The lifting cylinder of a balance arm stands on a hinge at its foot, and we need the hinge's pin. The cylinder ends in a fork, 220 mm wide outside and 122 mm inside, bored 40 mm. Between its ears stand two fixed ribs with PTFE-lined bushes of 40 mm bore, each 20 mm long and centred 49 mm from the middle.

The cylinder pushes with up to 29 kN, where its safety valve opens, and rocks by about 6° on every lift, 30 times an hour over two shifts, without grease. End caps, 5 mm thick, keep the pin in; each has an M10 x 20 screw. The caps must not pinch the fork. 60 a year.

The bushes fix the diameter, so strength and surface are what is left to choose. Taking the load at the middle of each ear, the pin bends with 14.5 kN x 36.5 mm = 0.53 kN·m, about 84 MPa. That is easy for quenched and tempered 42CrMo4, whose hard surface also suits a dry bush; the bushes see 29 kN / (2 x 40 x 20) = 18 MPa.

The pin is turned and then ground to 39.96 mm, smooth enough for the PTFE lining and free to slide in by hand. It is 220.4 mm long, 0.4 mm more than the fork, so the caps seat on the pin and not on the ears. Each end has an M10 thread 20 mm deep for the 15 mm of screw that enters, and a 1 mm chamfer that protects the bushes as the pin goes in.

CAD program (CadQuery, mm):

```python
"""Clevis pin."""

import cadquery as cq

THREAD_PITCH = {4: 0.7, 5: 0.8, 6: 1, 8: 1.25, 10: 1.5, 12: 1.75, 16: 2, 20: 2.5, 24: 3}
PLAY = 0.04
LEAD_IN = 0.5

PIN_D = 40
CLEVIS_HALF = 110
FLOAT = 0.4
PIN_THREAD = 20

length = 2 * CLEVIS_HALF + FLOAT
screw = 10

r = (PIN_D - PLAY) / 2
shaft = cq.Workplane("XY").cylinder(length, r).faces("|Z").edges().chamfer(2 * LEAD_IN)

# A blind thread has its tap drill three pitches deeper.
pitch = THREAD_PITCH[screw]
for end in (">Z", "<Z"):
    shaft = (
        shaft.faces(end).workplane(origin=(0, 0, 0)).hole(screw, PIN_THREAD)
        .faces(end).workplane(origin=(0, 0, 0)).hole(screw - pitch, PIN_THREAD + 3 * pitch)
    )

result = shaft
```
